- Houses a spring-loaded button in the end of a sealed fuse barrel and shuts the arc in behind it.
- Datum: the cup's mouth, seated in a 15 mm recess in the copper end cap. All heights run inwards.
- End plate: 15 mm hole, inner face at 4.2 mm, to which the cup is fixed. Beyond it is a ceramic core with an 18 mm bore.
- Button: 12.5 mm collar, inner face at 7.1 mm when set. It moves out 5.1 mm and may be pushed in by no more than 0.5 mm.
- Spring: 10 mm outside, from 7.1 to 18.1 mm, 9 N.
- Two wire legs, 5 mm apart, must not touch the cup's bores. They pass an insulating disc, 9.8 × 2.5 mm, sealed by 7 mm of epoxy on the barrel side. Beyond the epoxy, one leg turns back over the cup's rim and is brazed to its outside.
- Arc pressure comes from the barrel side.
- 1,000 a year.

Everything inside is round and on one axis, so the cup is turned from brass C360 bar, which cuts cleanly and brazes well.

The outside has two diameters. The first 4.2 mm, at 14.84 mm, passes the end plate and enters the cap's recess with 0.08 mm all round for solder. The rest is 16 mm: its shoulder stops on the end plate, and 1 mm stays free inside the core for the wire.

From the mouth, the bores step down. The first is 13 mm for the collar and ends at 7.6 mm, so the button can be pressed in only 0.5 mm. The next, 11 mm, holds the spring and ends at a floor 1.5 mm thick. A 7.5 mm hole lets the wire legs through, over 1 mm clear of the metal.

The disc's seat, 10 mm across, is sunk from the other end. Arc pressure therefore pushes the disc onto the floor and not out of the cup. The seat is 10 mm deep, enough for disc and epoxy.

The part in OpenSCAD (millimetres):

```openscad
// Indicator cup.

$fn = 96;

LID_T = 4;
FERRULE_T = 1.2;
SOLDER_GAP = 0.08;
DISC_T = 1;
DISC_Z = LID_T + FERRULE_T;
CORE_Z = DISC_Z + DISC_T;
STROKE = 5.1;
COLLAR_T = 2;
CUP_Z = 2;
CUP_D = 16;
CUP_SEAT = 15;
CUP_BORE = 13;
CUP_WELL = 11;
CUP_FLOOR = 1.5;
CUP_HOLE = 7.5;
PUSH_IN = 0.5;  // a step in the cup stops the button before its nose leaves the cap
BUSH_SEAT = 10;
BUSH_T = 2.5;
SEAL_T = 7;
SPRING_L = 11;
WIRE_BEND = 0.5;
SPRING_Z = CUP_Z + STROKE + COLLAR_T;
BUSH_Z = SPRING_Z + SPRING_L + CUP_FLOOR;
CUP_TOP = BUSH_Z + BUSH_T + SEAL_T + WIRE_BEND;
eps = 0.01;

// Diameter and depth from the mouth: for the collar, the spring and the wire.
cup_bores = [
    [CUP_BORE, SPRING_Z + PUSH_IN - CUP_Z],
    [CUP_WELL, SPRING_Z + SPRING_L - CUP_Z],
    [CUP_HOLE, CUP_TOP - CUP_Z]
];

module cup() {
    difference() {
        union() {
            cylinder(h = CORE_Z - CUP_Z + eps, r = CUP_SEAT / 2 - SOLDER_GAP);
            translate([0, 0, CORE_Z - CUP_Z])
                cylinder(h = CUP_TOP - CORE_Z, d = CUP_D);
        }
        translate([0, 0, BUSH_Z - CUP_Z])
            cylinder(h = CUP_TOP - BUSH_Z + eps, d = BUSH_SEAT);
        for (bore = cup_bores)
            translate([0, 0, -eps])
                cylinder(h = bore[1] + eps, d = bore[0]);
    }
}

cup();
```
